- Holds four cable sockets at the rear of a drive block, where the cabinet's cables plug in.
- Datum: the block's rear edge on its left side face, at shaft height. The face offers two M5 threads, 11 mm deep, 20 mm ahead of that edge, 18 mm below and 14 mm above the shaft.
- Behind the block the space is free; screw heads stand 4 mm out of its rear.
- Two sockets M20 × 1.5, with flange and nut 24 mm across flats; two M10 × 0.75, 13 mm across flats. Each has 10 mm of thread for wall and nut; the nuts are 3 mm thick.
- Plugs go in from the block's side.
- A hand may pull a plug with 100 N, square to the plate.
- 100 a year, indoors.

The sockets need both faces free, so the plate must reach out behind the block. It measures 94 × 74 mm: 30 mm lies on the block and 64 mm overhangs.

- The large sockets sit 22 mm behind the edge. Their nuts, 27.7 mm over the corners, stay 8 mm clear of the block. A spacing of 38 mm leaves 10 mm between them for a spanner.
- The small sockets follow at 50 mm.
- The weakest section runs through the two large holes, where 33 mm of width remains. A 100 N pull on a small socket gives 100 × 28 / (33.2 × 4² / 6) = 32 MPa, far below what S355 bears.
- With the nut, 4 mm of plate uses 7 of the 10 mm of thread.

Steel flexes a third as much as aluminium of the same thickness when a plug is pulled. The plate is cut by laser and zinc plated.

The part in CadQuery (millimetres):

```python
"""Socket plate. The origin lies on the shaft's axis, 58 mm ahead of the block's rear edge, in the plate's outer face; x runs to the rear, y up and z toward the block."""

import cadquery as cq


def grid(us, vs):
    return [(u, v) for u in us for v in vs]


METRIC_CLEAR = {3: 3.4, 4: 4.5, 5: 5.5, 6: 6.6, 8: 9, 10: 11}
SOCKET_PLATE_Y, SOCKET_PLATE_Z, SOCKET_PLATE_T, SOCKET_PLATE_SCREWS = (28, 122), (-50, 24), 4, grid([38], (-18, 14))  # on the drive block
PLATE_HYBRIDS, PLATE_SENSORS = (grid([y], (-33, 5)) for y in (80, 108))
HYBRID_SOCKET_THREAD, SENSOR_SOCKET_THREAD = 20, 10  # sealed cable sockets: the shell and its gland close over the cable's sheath
SOCKET_PLAY = 0.4


def flat_plate(us, vs, t):
    return (
        cq.Workplane("XY")
        .box(us[1] - us[0], vs[1] - vs[0], t, centered=False)
        .translate((us[0], vs[0], 0))
        .edges("|Z")
        .fillet(4)
    )


plate = (
    flat_plate(SOCKET_PLATE_Y, SOCKET_PLATE_Z, SOCKET_PLATE_T)
    .pushPoints(SOCKET_PLATE_SCREWS)
    .circle(METRIC_CLEAR[5] / 2)
    .cutBlind(SOCKET_PLATE_T)
    .pushPoints(PLATE_HYBRIDS)
    .circle((HYBRID_SOCKET_THREAD + SOCKET_PLAY) / 2)
    .cutBlind(SOCKET_PLATE_T)
    .pushPoints(PLATE_SENSORS)
    .circle((SENSOR_SOCKET_THREAD + SOCKET_PLAY) / 2)
    .cutBlind(SOCKET_PLATE_T)
)

result = plate
```
